A propeller pod on a survey drone's wing tip tilts through 100° when its servo's pinion walks round a gear that stands still on the pod's axle. The axle is 11.98 mm across, with an 8.2 mm bore for the pod's cables and a 0.6 mm deep flat; along it, from the outer face of the pod's bearing, the gear has 13.3 mm up to a circlip, and must hold the bearing's inner ring, 12 mm bore and 14.9 mm outside, without touching the outer one. The pinion has 24 teeth of module 1 at 20°, 6 mm wide, starts 1.3 mm from the bearing, and runs 32 mm from the axle; at stall the servo puts 5.3 N m on this gear. Weight at the wing tip matters, and 120 gears are needed a year.

A centre distance of 32 mm with 24 teeth of module 1 leaves 40 teeth for this gear. The tooth force is 5.3 / 0.020 = 265 N. On a 6 mm face it bends the teeth with about 265 / (6 × 0.39) = 113 MPa, which aluminium 7075-T6 carries at a third of steel's weight.

The blank is turned from bar, the bore broached with its flat, and the teeth hobbed. Collar and hub are smaller than the tooth roots, so the hob runs out freely on both sides.

The 14.5 mm collar, 1.3 mm long, touches only the bearing's inner ring. A 20 mm hub fills the rest of the 13.3 mm up to the circlip, so the gear also locates the bearing.

The flat carries the torque over the full length, with about 180 MPa at its edge. An M3 set screw in the hub presses on it and takes up the play. Under the flat the axle's wall is only 1.3 mm, so the screw is set in threadlocker and turned only until the play is gone.

The part in CadQuery (millimetres):

```python
"""Tilt gear. z runs outward along the axle from the teeth's inner face, 1.3 mm out from the bearing."""

import math
import cadquery as cq

POD_SPLIT = 15
SEAT_PLAY = 0.02  # the bore's flat is set out by this much, to slide over the axle's
TILT_BEARING = (12, 21, 5)  # 6801
AXLE_FLAT = 0.6
MODULE = 1
GEAR_TEETH = 40
GEAR_X = 16.3
GEAR_W = 6
GEAR_HUB_D = 20
GEAR_HUB_L = 6
BACKLASH = 0.08


def polar(r, degrees):
    return r * math.cos(math.radians(degrees)), r * math.sin(math.radians(degrees))


def gear_outline(teeth):
    """Involute teeth at 20 degrees; a tooth points along +x."""
    pitch_r = MODULE * teeth / 2
    base, tip, root = pitch_r * math.cos(math.radians(20)), pitch_r + MODULE, pitch_r - 1.25 * MODULE

    def involute(r):
        a = math.acos(base / max(r, base))
        return math.tan(a) - a

    def half(r):
        return math.degrees((math.pi * MODULE / 2 - BACKLASH) / (2 * pitch_r) + involute(pitch_r) - involute(r))

    radii = [root + (tip - root) * k / 4 for k in range(5)]
    outline = cq.Workplane("XY").moveTo(*polar(root, -half(root)))
    for k in range(teeth):
        at = 360 * k / teeth
        up, down = ([polar(r, at + s * half(r)) for r in radii] for s in (-1, 1))
        outline = (
            outline.spline(up[1:], includeCurrent=True)
            .threePointArc(polar(tip, at), down[-1])
            .spline(down[-2::-1], includeCurrent=True)
        )
        if k < teeth - 1:
            outline = outline.lineTo(*polar(root, at + 360 / teeth - half(root)))
    return outline.close()


GEAR_FLAT = TILT_BEARING[0] / 2 - AXLE_FLAT + SEAT_PLAY

gear = (
    gear_outline(GEAR_TEETH)
    .extrude(GEAR_W)
    .faces("<Z")
    .workplane()
    .circle(14.5 / 2)
    .extrude(GEAR_X - POD_SPLIT)
    .faces(">Z")
    .workplane()
    .circle(GEAR_HUB_D / 2)
    .extrude(GEAR_HUB_L)
    .faces(">Z")
    .edges()
    .chamfer(0.4)
)

bore_r = TILT_BEARING[0] / 2
flat_half = math.sqrt(bore_r**2 - GEAR_FLAT**2)
bore = (
    cq.Workplane("XY")
    .moveTo(GEAR_FLAT, -flat_half)
    .lineTo(GEAR_FLAT, flat_half)
    .threePointArc((-bore_r, 0), (GEAR_FLAT, -flat_half))
    .close()
    .extrude(20, both=True)
)

set_screw = (
    cq.Workplane("YZ", origin=(0, 0, GEAR_W + GEAR_HUB_L / 2))
    .circle(3 / 2)
    .extrude(GEAR_HUB_D)
)

result = gear.cut(bore).cut(set_screw)
```
